- Purpose: to carry the fixed pivot of an arm that stops a heavy door at the end of its swing.
- Datum: the underside of the frame's top, a 2 mm steel channel with 173 mm between its flanges.
- Pivot: a shoulder screw with an M10 thread, axis vertical, 88 mm behind the front flange's inner face and 200 mm from the frame's middle, toward the hinge side. Its shoulder seats 26.5 below the datum. The flange nut above is 10 high and 22 across.
- The arm swings below the seat, its middle 31.5 below the datum.
- Load: 1030 N horizontally at the stop, 15° from the front-to-back direction, leaning toward the hinge side.
- Indoors. One per unit, 500 a year.

Nearly all the pull runs front to back, so I put a plate on edge in that direction and hang the pivot from a flange along its lower edge. That makes a simple angle in 3 mm S355, laser cut with its 10.3 mm hole, bent once, welded under the frame's top and powder coated with it.

The angle is 167 long and nearly fills the channel, which gives a long weld. The sideways part of the pull, about 260 N, bends the upright plate: 260 × 31.5 ÷ (167 × 3² ÷ 6) = 33 MPa. The front-to-back part, 995 N, passes 22 mm beside the plate and twists it about the vertical, which bends it most at its ends. With the flange's middle 25 mm below the weld, that adds 995 × 22 × 25 ÷ (167² ÷ 6) ÷ (3² ÷ 6) = 78 MPa. Together they make 111 MPa at the worse end, under a third of the steel's yield strength of 355 MPa.

The plate's middle stands 22 mm from the pivot's axis, so the 22 mm nut fits beside it with about 9 mm to spare. Above the nut 13.5 mm remain to the frame's top.

The model, in CadQuery:

```python
"""Stay bracket. An angle under the frame's top; its web lies along the stay's pull.

The stay is the brief's arm. The bracket is drawn in its place in the unit: z counts up from the floor,
and the brief's datum is at ROOF_Z; x counts from the frame's middle, with the hinges at negative x; y runs to the rear.
"""

import cadquery as cq

HEAVY = 2
PLATE = 3
FRAME_FRONT = 10
FRAME_REAR = 187
FRAME_TOP = 2018
FRAME_Y = (FRAME_FRONT + FRAME_REAR) / 2
ROOF_Z = FRAME_TOP - HEAVY
FRAME_ROOM = FRAME_REAR - FRAME_FRONT - 2 * HEAVY
MID = 1030
HOUSING_HALF = 951
STAY_X, STAY_Y, STAY_Z, STAY_W, STAY_HOLE = -200, 100, MID + HOUSING_HALF + 1, 28, 10.3
STAY_PIVOT_Z = STAY_Z + 7.5
STAY_LEG = 22


def section(plane, t, top, corner, end, inner=None):
    """The section of a folded sheet, from the corners of its middle line."""
    inner = inner or t
    outer = inner + t
    x, z = corner
    return (
        plane.moveTo(x - t / 2, top[1])
        .lineTo(x - t / 2, z - t / 2 + outer)
        .tangentArcPoint((x - t / 2 + outer, z - t / 2), relative=False)
        .lineTo(end[0], z - t / 2)
        .lineTo(end[0], z + t / 2)
        .lineTo(x + t / 2 + inner, z + t / 2)
        .tangentArcPoint((x + t / 2, z + t / 2 + inner), relative=False)
        .lineTo(x + t / 2, top[1])
        .close()
    )


def pierced(part, d, places, reach=4.5):
    """Holes through the one wall that lies at each place."""
    for place in places:
        part = part.cut(cq.Workplane("XY", origin=place).circle(d / 2).extrude(reach, both=True))
    return part


STAY_SCREWS = [(STAY_X, STAY_Y, STAY_PIVOT_Z)]

x, z = STAY_X - STAY_LEG, STAY_PIVOT_Z + PLATE / 2
bracket = section(
    cq.Workplane("XZ", origin=(0, FRAME_Y, 0)),
    PLATE, (x, ROOF_Z), (x, z), (STAY_X + STAY_W / 2, z),
).extrude(FRAME_ROOM / 2 - PLATE, both=True)

result = pierced(bracket, STAY_HOLE, STAY_SCREWS)
```
